The head of a hand-held pipette hangs from its handle and can be turned to any angle. We need the part that joins the two and that users undo by hand for cleaning.
- Head: a neck with an M20 × 1 male thread, 6.4 mm long, above a shoulder 21.9 mm across. Heights are from this shoulder.
- Handle: a fixed flange, 18.4 mm across, with its top face 8.3 mm up when the friction ring under it is squeezed correctly. A 16 mm journal rises from the flange.
- A fixed ring, 21.8 mm across, starts 10.3 mm up and must not be touched.
- The part turns with the head, round the journal.
- Loads: 80 N pulling the head off the handle, and 1,980 N mm tilting it.
- It is wiped with 70% ethanol and used at 4 to 40 °C.
- We build 3,000 pipettes a year, with one in each.

This is a cap nut: it screws onto the neck, and its lip hangs on the handle's flange. At 3,000 a year I mould it in PC-ABS, with the thread on a core that unscrews.

The M20 × 1 thread room is 8.3 mm deep. When the collar lands on the neck's shoulder, the lip is therefore at the right height, and the squeeze of the friction ring doesn't depend on how hard the user tightens.

The lip is 1.8 mm thick and ends 0.2 mm below the fixed ring. Its 16.35 mm bore clears the journal by 0.175 mm all round. The flange bears about 1.3 mm inside the lip's root. Tilting loads the lip with up to 1,980 / (π × 8.7²) = 8.3 N/mm, so its root sees 8.3 × 1.3 / 0.54 = 20 N/mm²; the 80 N pull alone gives 3.5. PC-ABS yields at about 50 N/mm², but a sharp corner at the root could more than double the 20, and ethanol helps stressed PC-ABS to crack. This corner therefore has a radius of 0.5 mm. That keeps the lip's peak to about 1.4 × 20 = 28 N/mm², a little over half the yield stress, and still clears the flange's edge by 0.3 mm.

The outside is 23 mm across at the foot. Eight dimples give the fingers a hold. They are only about 0.45 mm deep, because 0.95 mm must remain outside the thread, and their smooth hollows wipe clean.

The part in build123d (millimetres):

```python
"""Collar, upright as in use. The neck's shoulder, from which the brief measures heights, is at z = 93.3 (COLLAR_Z)."""

from build123d import *

COLLAR_Z = 93.3
RING_Z = 103.6
COLLAR_D = 23
DIMPLES = 8
NECK_THREAD = 20
JOURNAL_D = 16
LIP_Z = 101.6


def turned(*profile):
    """The solid of revolution about z of a closed profile of (radius, z)."""
    return Solid.revolve(Face(Wire.make_polygon([(r, 0, z) for r, z in profile])), 360, Axis.Z)


top, r, bore = RING_Z - 0.2, COLLAR_D / 2, (JOURNAL_D + 0.35) / 2
with BuildPart() as collar:
    add(turned((NECK_THREAD / 2, COLLAR_Z), (r, COLLAR_Z), (r - 0.15, top), (bore, top), (bore, LIP_Z), (NECK_THREAD / 2, LIP_Z)))
    fillet(collar.edges().group_by(Axis.Z)[-1].sort_by(SortBy.LENGTH)[-1], 0.9)
    fillet(collar.edges().group_by(Axis.Z)[0].sort_by(SortBy.LENGTH)[-1], 0.4)
    fillet(collar.edges().filter_by_position(Axis.Z, LIP_Z - 0.1, LIP_Z + 0.1).sort_by(SortBy.LENGTH)[-1], 0.5)  # the lip's root; clears the flange's edge by 0.3
    dimple = Solid.revolve(Face(Wire([arc := Edge.make_three_point_arc((0, 0, -7), (3.4, 0, 0), (0, 0, 7)), Edge.make_line(arc @ 1, arc @ 0)])), 360, Axis.Z)
    with PolarLocations(r + 3.4 - 0.55, DIMPLES, 180 / DIMPLES):
        add(dimple.moved(Pos(0, 0, COLLAR_Z + 6.3)), mode=Mode.SUBTRACT)

result = collar.part
```
